This piece joins a servomotor to the reducer of a robot's main axis and keeps the reducer's oil out of the motor; each robot has two, so 3,000 a year. From the reducer's face, which has a 120 mm pilot bore 6 deep and four M12 threads on a 215 circle, a 50 mm gear collar stands out 15 mm and turns at up to 3,400 rpm in a 50 × 72 × 8 lip seal that this piece must hold, while its keyed socket ends 41 mm below the face. Both faces of this piece are bedded in flange sealant. The motor has a 192 mm square flange, a 180 mm spigot 4 long, a shaft 58 long and four holes for M12; it weighs 25 kg, may lie on its side, gives up to 70 N m, and sits with this piece in an opening 202 mm square.

The gear sets the thickness. The motor's spigot is 4 long and must stay above the collar's end at 15, so anything under 19 would touch. At 20 there is 1 mm between them, and the motor's shaft ends 38 mm below the reducer's face, 3 mm short of the socket's end.

The piece is milled from 6061-T6 plate in two set-ups. One side has a 4 mm spigot for the reducer's pilot. The other has the motor's 180 pilot, 5 deep, with the seal's 72 mm seat below it, 9 deep. The motor's pilot is jig ground last, in a third, true to the spigot, because motor shaft and gear share one axis with no coupling to forgive an error.

The outline repeats the motor's 192 mm square and clears the opening by 5 mm a side. Four 13.5 mm holes let the motor's own M12 screws clamp the whole stack, so no extra fasteners are needed. The 58 mm centre hole clears the collar by 4 mm.

The part in OpenSCAD (millimetres):

```openscad
// Motor adapter.

$fn = 192;

LEAD = 0.8;  // lead-in chamfer of seats and spigots
H7 = 0.02;  // the motor's pilot bore (H7) lies so much over its nominal size, and the spigot for the reducer's pilot (h7) so much under it
CLEARANCE = 13.5;  // M12
eps = 0.5;

// IEC 60072 flange FF215, spigot 180 j6
MOTOR_SQUARE = 192;
MOTOR_CORNER = 32;
MOTOR_SPIGOT = 180;
MOTOR_CIRCLE = 215;

ADAPTER_T = 20;
INPUT_D = 50;
SEAL_D = 72;
SEAL_T = 8;
ADAPTER_PILOT = 120;
PILOT_DEPTH = 5;
SPIGOT_HEIGHT = 4;

module rounded(width, height, radius) {
    offset(r = radius)
        square([width - 2 * radius, height - 2 * radius], center = true);
}

// A bore that stands on z = 0 and opens at the given height, with a lead-in chamfer
module seat(d, height) {
    r = d / 2;
    rotate_extrude()
        polygon([
            [0, 0],
            [r, 0],
            [r, height - LEAD],
            [r + LEAD + eps, height + eps],
            [0, height + eps]
        ]);
}

// Spigot under the plate, chamfered at its free end and sunk into the plate
module spigot(d, height) {
    r = d / 2;
    rotate_extrude()
        polygon([
            [0, -height],
            [r - LEAD, -height],
            [r, -height + LEAD],
            [r, eps],
            [0, eps]
        ]);
}

difference() {
    union() {
        linear_extrude(ADAPTER_T)
            rounded(MOTOR_SQUARE, MOTOR_SQUARE, MOTOR_CORNER);
        spigot(ADAPTER_PILOT - H7, SPIGOT_HEIGHT);
    }

    // shaft hole
    translate([0, 0, -SPIGOT_HEIGHT - eps])
        cylinder(d = INPUT_D + 8, h = SPIGOT_HEIGHT + ADAPTER_T + 2 * eps);

    // motor pilot
    // This bore is too large for the boring head, so it is milled and then jig ground
    translate([0, 0, ADAPTER_T - PILOT_DEPTH])
        seat(MOTOR_SPIGOT + H7, PILOT_DEPTH);

    // seal seat
    translate([0, 0, ADAPTER_T - PILOT_DEPTH - SEAL_T - 1])
        seat(SEAL_D, SEAL_T + 1);

    // motor screws
    for (k = [0:3])
        rotate([0, 0, 45 + 90 * k])
            translate([MOTOR_CIRCLE / 2, 0, -eps])
                cylinder(d = CLEARANCE, h = ADAPTER_T + 2 * eps);
}
```
